A rotary switch lies lengthwise above a transformer's core, and each end needs a support that bridges the core from one clamp beam to the other, 240 a year. With the beams' top faces and the switch's axis line as datums, the beams offer seats from 145 to 232 mm to each side, where feet 46 mm wide, centred 186 mm out, hold the support, and the core between them rises to 60 mm. The switch is lowered in as a finished unit with its axis 170 mm up; its end casting has a round pilot of 119 mm diameter and two ears for M10 bolts, 88 mm to each side and 8 mm below the axis, and turning it takes up to 25 N m. At one end a bracket 40 mm wide is also attached to the outer face, centred 104 mm to one side and starting 175 mm up.

The support must straddle the core and let the switch drop in from above. A flat bridge of 10 mm S235 plate does both; it is cut to outline and welds readily to its feet.

Two legs, 42 mm wide, stand on the beams. The bridge between them starts 80 mm up and so clears the core by 20 mm.

A notch of 60 mm radius, open at the top, takes the pilot with 0.5 mm of play all round. It carries the switch while the bolts go in. Below it the bridge is still 30 mm deep.

The M10 threads for the ears are tapped in the plate, so no nuts need holding behind it. At 25 N m each ear bolt sees 25 / 0.176 = 142 N. As they lie 8 mm below the axis, the switch can't be bolted in upside down.

The top edge, 190 mm up, stays level out to 128 mm on each side before it slopes away, which leaves a seat for the bracket. One plate fits both ends.

The part in build123d (millimetres):

```python
"""Saddle plate, drawn lying flat: y counts up from the beams' top faces, x to each side of the switch's axis."""

from build123d import *

RISE = 1290
BEAM_H = 185
BEAM_Z = 55
UPPER_Z = BEAM_Z + RISE
TOP_Z = UPPER_Z + BEAM_H
PLATE_CORNER = 5
AXIS_Z = 1700  # the switch's axis, 170 above the beams' top faces at TOP_Z
SADDLE_T = 10
SADDLE = ((163, 80), (163, 0), (205, 0), (205, 118), (130, 190))  # corners of one half
SADDLE_NOTCH = 60
EAR_X = 88
EAR_DROP = 8  # the ears lie below the axis, so the switch can't be bolted in upside down
EARS = ((-EAR_X, -EAR_DROP), (EAR_X, -EAR_DROP))

axis = AXIS_Z - TOP_Z
with BuildPart() as p:
    with BuildSketch() as s:
        Polygon(*SADDLE, *[(-x, z) for x, z in SADDLE[::-1]], align=None)
        fillet(s.vertices().filter_by(lambda v: v.Y > 0), PLATE_CORNER)
        SlotCenterPoint((0, axis + SADDLE_NOTCH), (0, axis), 2 * SADDLE_NOTCH, mode=Mode.SUBTRACT)
        with Locations((0, axis)), Locations(*EARS):
            Circle(10 / 2, mode=Mode.SUBTRACT)
    extrude(amount=SADDLE_T)

result = p.part
```
